A two-phase stepper motor of 1.8° a step needs a stator 32.5 mm long, built from 65 equal sheets, or 162,500 sheets a year. The sheets are bonded, and the stack's bore is then honed to 35.5 mm. A rotor of 35.34 mm with 50 teeth turns inside with a gap of 0.08 mm, eight coils are wound in place by a needle, and caps 56.4 mm square close both ends. From the motor's axis, M3 tie screws pass at ±16.3, ±25 mm, and M4 mounting screws with 7 mm heads must be reached from behind along the motor, at ±23.57 mm both ways.

At this number a progressive die is the only sensible process. The sheet is 0.5 mm M400-50A, thin enough to limit eddy currents at step rates.

The bore is punched at 35.4 mm, which leaves 0.05 mm a side to hone. Punched at the finished 35.5 mm, it would leave nothing: cleaning up the stack would widen the 0.08 mm gap. The gaps between the teeth are placed from the finished bore, so honing brings them to their right depth.

Eight poles carry six teeth each, at the rotor's pitch of 7.2°. Neighbouring poles are 45° apart, which is 6.25 pitches, so the phases pull a quarter of a pitch apart and the motor steps 1.8°. The round gaps between teeth are 1.3 mm wide, which suits simple punches.

The pole necks are 5.5 mm wide. Their flux divides both ways into the yoke, so each side needs 2.75 mm, and the yoke has 3.2 mm at its thinnest flat. Slot mouths of 1.8 mm let the winding needle in.

The corner notches begin 19.2 mm from the axis and clear the 7 mm heads. There are eight tie holes of 3.4 mm for four screws, so sheets can be stacked a quarter turn apart and uneven strip thickness averages out.

The part in FreeCAD (millimetres):

```python
"""Stator lamination."""

import FreeCAD as App
import Part
from FreeCAD import Vector

M3_CLEAR = 3.4
MOTOR_SQ = 56.4
MOTOR_NOTCH = 19.2  # from the axis to the walls of the corner notches
MOTOR_NOTCH_R = 4.4
MOTOR_BEVEL, MOTOR_BEVEL_R = 2, 1.2
TIE_X = 16.3
TIE_Y = 25
TIE_HOLES = [(sx * TIE_X, sy * TIE_Y) for sx, sy in ((1, 1), (-1, 1), (-1, -1), (1, -1))]
SHEET = 0.5
POLES, POLE_TEETH, ROTOR_TEETH = 8, 6, 50
POLE_ANGLES = [(k + 0.5) * 360 / POLES for k in range(POLES)]
SLOT_ANGLES = [k * 360 / POLES for k in range(POLES)]
TOOTH_PITCH = 360 / ROTOR_TEETH
STATOR_BORE = 35.5  # as honed in the bonded stack
HONING = 0.05  # stock that the die leaves on each side of the bore
SHOE_D, YOKE_D, POLE_W, SLOT_MOUTH = 39.6, 50, 5.5, 1.8
TOOTH_GAP_D, TOOTH_GAP_SINK = 1.3, 0.2  # the round gaps between the teeth, and how far their centres lie in the iron
CASE_SQ = 60


def turns(shape, angles):
    return [shape.rotated(Vector(0, 0, 0), Vector(0, 0, 1), a) for a in angles]


def upright_edges(shape, reach=0):
    """The edges along z that lie further out than reach in x or y."""
    return [
        e for e in shape.Edges
        if e.BoundBox.ZLength > SHEET / 2 and max(abs(e.CenterOfMass.x), abs(e.CenterOfMass.y)) > reach
    ]


def corner_notches(wall, radius):
    """The four corner notches that let a key reach the flange screws."""
    notch = Part.makeBox(CASE_SQ / 2, CASE_SQ / 2, SHEET, Vector(wall, wall, 0))
    notch = notch.makeFillet(radius, upright_edges(notch))
    return turns(notch, (0, 90, 180, 270))


def motor_outline():
    outline = Part.makeBox(MOTOR_SQ, MOTOR_SQ, SHEET, Vector(-MOTOR_SQ / 2, -MOTOR_SQ / 2, 0))
    outline = outline.cut(corner_notches(MOTOR_NOTCH, MOTOR_NOTCH_R))
    outline = outline.makeChamfer(MOTOR_BEVEL, upright_edges(outline, MOTOR_SQ / 2 - 0.01))
    return outline.makeFillet(MOTOR_BEVEL_R, upright_edges(outline, MOTOR_SQ / 2 - MOTOR_BEVEL - 0.01))


STATOR_GAP_ANGLES = [a + (k - (POLE_TEETH - 2) / 2) * TOOTH_PITCH for a in POLE_ANGLES for k in range(POLE_TEETH - 1)]
STACK_HOLES = TIE_HOLES + [(y, x) for x, y in TIE_HOLES]  # eight, so that sheets can be stacked a quarter turn apart

# the seam of the yoke's bore lies in a pole neck
yoke_bore = Part.makeCylinder(YOKE_D / 2, SHEET).rotated(Vector(0, 0, 0), Vector(0, 0, 1), POLE_ANGLES[0])
yoke = motor_outline().cut(yoke_bore)

# pole necks
neck_start = SHOE_D / 2 - 1
neck = Part.makeBox(YOKE_D / 2 + 1 - neck_start, POLE_W, SHEET, Vector(neck_start, -POLE_W / 2, 0))

shoes = Part.makeCylinder(SHOE_D / 2, SHEET).cut(Part.makeCylinder(STATOR_BORE / 2 - HONING, SHEET))
sheet = yoke.multiFuse(turns(neck, POLE_ANGLES) + [shoes])

# the winding needle passes here
slot_start = STATOR_BORE / 2 - 1
slot = Part.makeBox(SHOE_D / 2 + 1 - slot_start, SLOT_MOUTH, SHEET, Vector(slot_start, -SLOT_MOUTH / 2, 0))
sheet = sheet.cut(turns(slot, SLOT_ANGLES))

# drawn on the -x side, so that the seam of each gap faces the open bore
gap = Part.makeCylinder(TOOTH_GAP_D / 2, SHEET, Vector(-(STATOR_BORE / 2 + TOOTH_GAP_SINK), 0, 0))
sheet = sheet.cut(turns(gap, [a + 180 for a in STATOR_GAP_ANGLES]))

sheet = sheet.cut([Part.makeCylinder(M3_CLEAR / 2, SHEET, Vector(x, y, 0)) for x, y in STACK_HOLES])

result = sheet.removeSplitter()
Part.show(result)
```
